- Upper centre stop for one tier of batteries. Two rows stand back to back, 2 mm apart, and each must stay upright when the other is taken out.
- Datum: y from the batteries' front, z from the floor of their tier.
- Batteries are 151 mm high; a row is 650 mm long. A clamp presses it inward at z 66 with 245 N. Stops 8 mm high already hold its lower edge.
- Front support: the upright face of a cross rung at y 0. Rear support: the edge of a ledge at y 668.5. Both have their tops at z 162.
- Batteries slide out sideways and may be lifted by 4 mm, so the space over them must stay free up to z 155.
- Dry rooms. Four in each cabinet make 2,400 a year.

The clamp presses well above the lower stops, so a row standing alone would tip inward. Something must hold its upper edge from the 2 mm gap between the rows.

A leg 2 mm thick fills that gap. It hangs from z 162 to 140 and so overlaps the batteries by 11 mm. Its share of the clamp's force, taken about the middle of the lower stops, is 245 x 62 / 141.5 = 107 N.

Over 668.5 mm that makes 107 x 668.5 / 8 = 8.9 Nm sideways. A plain strip of 22 x 2 mm has only 14.7 mm³ in that direction and would see some 600 MPa. The top is therefore bent over into a flange 18 mm wide, which lies in the direction of the push. Its underside is at z 160, above the space the batteries need.

The piece is DC01, laser-cut with one bend, welded between rung and ledge, and zinc-plated. The welds stay above z 155, as the first batteries fill the corners between leg and rung.

The model, in OpenSCAD:

```openscad
// Spine. Angle from a rung to a ledge; its leg hangs between the upper edges of a tier's two rows, so that a clamp can't tip its row inward.
// Here y counts from the cabinet's front, and the batteries' front is at y 64; z = 0 is the spine's top, 162 above the tier's floor.

$fn = 96;

FRAME_T = 1.5;
DECK_T = 2;
BAY_YS = [64, 730];  // the batteries' front, where the rung's upright face is, and the rear end of the cabinet's open side
BULKHEAD_Y = 752;  // rear face of the wall that carries the ledge
BEARER_W = 18;  // width of rung and ledge
SHELF_REAR = BULKHEAD_Y - FRAME_T;
// the centre stop over each tier
SPINE_W = 18;
SPINE_H = 22;
SPINE_YS = [BAY_YS[0], SHELF_REAR - BEARER_W];
ROW_X = DECK_T / 2;  // each row's back lies against the leg and the lower stops

// Points on an arc about c, from angle a0 to a1.
function arc(c, r, a0, a1) =
    let (n = $fn / 4)
    [for (i = [0:n]) let (a = a0 + (a1 - a0) * i / n) c + r * [cos(a), sin(a)]];

// The section of a folded angle: its outer faces meet at (x, 0), one leg hangs down, the other runs to -x.
module bent(x, w, h, t) {
    c = [x - 2 * t, -2 * t];  // centre of the bend
    polygon(concat(
        [[x, -h]],
        arc(c, 2 * t, 0, 90),
        [[x - w, 0], [x - w, -t]],
        arc(c, t, 90, 0),
        [[x - t, -h]]
    ));
}

// Extrudes a section drawn in (x, z).
module along_y(y0, y1) {
    translate([0, y1, 0])
        rotate([90, 0, 0])
            linear_extrude(y1 - y0)
                children();
}

along_y(SPINE_YS[0], SPINE_YS[1])
    bent(ROW_X, SPINE_W, SPINE_H, DECK_T);
```
